Each arm of a spraying drone folds upward at a hinge, and this part is its moving half, which holds a 40 mm tube starting 14 mm outward of the joint face. From that face and the tube's axis: an 8 mm pin, pressed into the fixed half, crosses in the face's plane 15 mm above the axis, in a slot 15.4 mm wide between knuckles of 6.5 mm radius; a stop face 7 mm inward of the pin must halt the fold at 90°; a lock sleeve, bored 47.5 and then 43.6 mm, pulls on a shoulder 15 mm outward and slides back 33 mm; a 12 mm collar clamps round the 43.5 mm end from 56 mm, and its M4 screw enters the tube at 62 mm, 15° left or right of the top by the arm's hand; a 16 mm cable sleeve lies inside. Lift bends the joint by 181 N·m, in wet chemicals, and 1,600 are needed a year.

Nearly every surface is round about the tube's axis, so barrel, shoulder and bores are turned in one chucking, which keeps the tube in line with the sleeve. The tongue is then milled from both sides.

The tube sits 54 mm deep in a 40.16 mm bore, with room for glue. That leaves a wall of 1.67 mm inside the 43.5 mm outside. Without help from the tube this ring sees 181 N·m / 2,210 mm³ = 82 N/mm², well within 7075-T6. Bare, that alloy would pit in the wet chemicals, so the part is anodised.

The tongue is 15 mm wide, 0.2 mm clear on each side, and turns on the pin in an 8.05 mm hole. Beside it the barrel is cut back to 11 mm round the pin, so that the fixed knuckles can swing past. A flat 7 mm above the pin meets the stop face at 90°.

Two 4.1 mm holes, 15° either side of the top, let one part serve left and right arms.

The model, in FreeCAD:

```python
"""Fold socket. X runs outward along the tube's axis, with the joint face at X = 24; the pin lies on the +Z side."""

import math
import FreeCAD as App
import Part
from FreeCAD import Vector

SIDES = (1, -1)
LEAD_IN = 0.5


def sin(angle):
    return math.sin(math.radians(angle))


def cos(angle):
    return math.cos(math.radians(angle))


def tan(angle):
    return math.tan(math.radians(angle))


def polar(radius, angle):
    return radius * cos(angle), radius * sin(angle)


FOLD_ROLL = 15
JOINT_X = 24  # butt face and pin
PIN_Z = 15  # over the branch's axis
PIN_D = 8
KNUCKLE_R = 6.5
KNUCKLE_BLEND = 2.6
KNUCKLE_STOP = 7  # from the pin to the faces that meet at 90 degrees
KNUCKLE_RAMP = 8  # degrees, from the tongue up to that face
RELIEF_R = 11  # room round the other half's knuckle
TONGUE_W = 15
FOLD_D = 47.4  # nose of the base and collar of the socket
CABLE_BORE = 16
COLLAR_X = 39  # the socket's shoulder, on which the sleeve's lip draws
SOCKET_D = 43.5
TUBE_X = 38  # where the tube begins
SOCKET_END = 92
TUBE_D = 40
SLEEVE_D = 57
SLEEVE_X = (2.5, 47)
SLEEVE_TRAVEL = 33
STOP_L = 12
STOP_X = SLEEVE_X[1] + SLEEVE_TRAVEL
CLOCK_HOLE = 4.1
CLOCK_X = STOP_X + STOP_L / 2
SOCKET_CLOCK_HOLES = [
    Part.makeCylinder(CLOCK_HOLE / 2, 4, Vector(CLOCK_X, *polar(SOCKET_D / 2, a)), Vector(0, *polar(-1, a)))
    for a in (90 - FOLD_ROLL, 90 + FOLD_ROLL)
]  # for a left and a right branch


def turn(profile):
    """Revolves a profile of (radius, place along the axis) about X."""
    points = [Vector(x, r, 0) for r, x in profile]
    face = Part.Face(Part.makePolygon(points + points[:1]))
    return face.revolve(Vector(0, 0, 0), Vector(1, 0, 0), 360)


SLOT_X = JOINT_X - KNUCKLE_STOP


def knuckle_side():
    """The socket's fold half seen along its pin: butt face, knuckle and the face that stops it at 90 degrees."""
    far, back, between = SLEEVE_D / 2, JOINT_X + SOCKET_END, KNUCKLE_R + KNUCKLE_BLEND
    reach = math.sqrt(between**2 - KNUCKLE_BLEND**2)

    def spot(r, a):
        return Vector(JOINT_X - r * cos(a), 0, PIN_Z + r * sin(a))

    lean = math.degrees(math.atan2(KNUCKLE_BLEND, reach))
    root, low = spot(reach, -90), spot(KNUCKLE_R, lean - 90)
    turned = (90 - lean) / 2
    blend = root + Vector(KNUCKLE_BLEND * (cos(turned) - 1), 0, KNUCKLE_BLEND * sin(turned))
    high, flat = spot(KNUCKLE_R, 90 - KNUCKLE_RAMP), PIN_Z + KNUCKLE_STOP
    stop = Vector(high.x + (flat - high.z) / tan(KNUCKLE_RAMP), 0, flat)
    edges = [
        Part.Arc(root, blend, low).toShape(),
        Part.Arc(low, spot(KNUCKLE_R, 0), high).toShape(),
        *Part.makePolygon([
            high,
            stop,
            Vector(COLLAR_X + KNUCKLE_BLEND, 0, flat),
            Vector(back, 0, far),
            Vector(back, 0, -far),
            Vector(JOINT_X, 0, -far),
            root,
        ]).Edges,
    ]
    return Part.Face(Part.Wire(edges))


SOCKET_PROFILE = [(FOLD_D / 2, SLOT_X), (FOLD_D / 2, COLLAR_X), (SOCKET_D / 2, COLLAR_X), (SOCKET_D / 2, SOCKET_END - LEAD_IN), (SOCKET_D / 2 - LEAD_IN, SOCKET_END)]
SOCKET_BORE = [(TUBE_D / 2 + 0.08 + LEAD_IN, SOCKET_END), (TUBE_D / 2 + 0.08, SOCKET_END - LEAD_IN), (TUBE_D / 2 + 0.08, TUBE_X), (CABLE_BORE / 2, TUBE_X)]

socket = turn([(CABLE_BORE / 2, SLOT_X), *SOCKET_PROFILE, *SOCKET_BORE])
side_view = knuckle_side().translated(Vector(0, -SLEEVE_D, 0))
socket = socket.common(side_view.extrude(Vector(0, 2 * SLEEVE_D, 0)))
for side in SIDES:
    socket = socket.cut(Part.makeCylinder(RELIEF_R, FOLD_D, Vector(JOINT_X, side * TONGUE_W / 2, PIN_Z), Vector(0, side, 0)))
pin_hole = Part.makeCylinder((PIN_D + 0.05) / 2, FOLD_D, Vector(JOINT_X, FOLD_D / 2, PIN_Z), Vector(0, -1, 0))
for hole in [pin_hole, *SOCKET_CLOCK_HOLES]:
    socket = socket.cut(hole)

result = socket.removeSplitter()
Part.show(result)
```
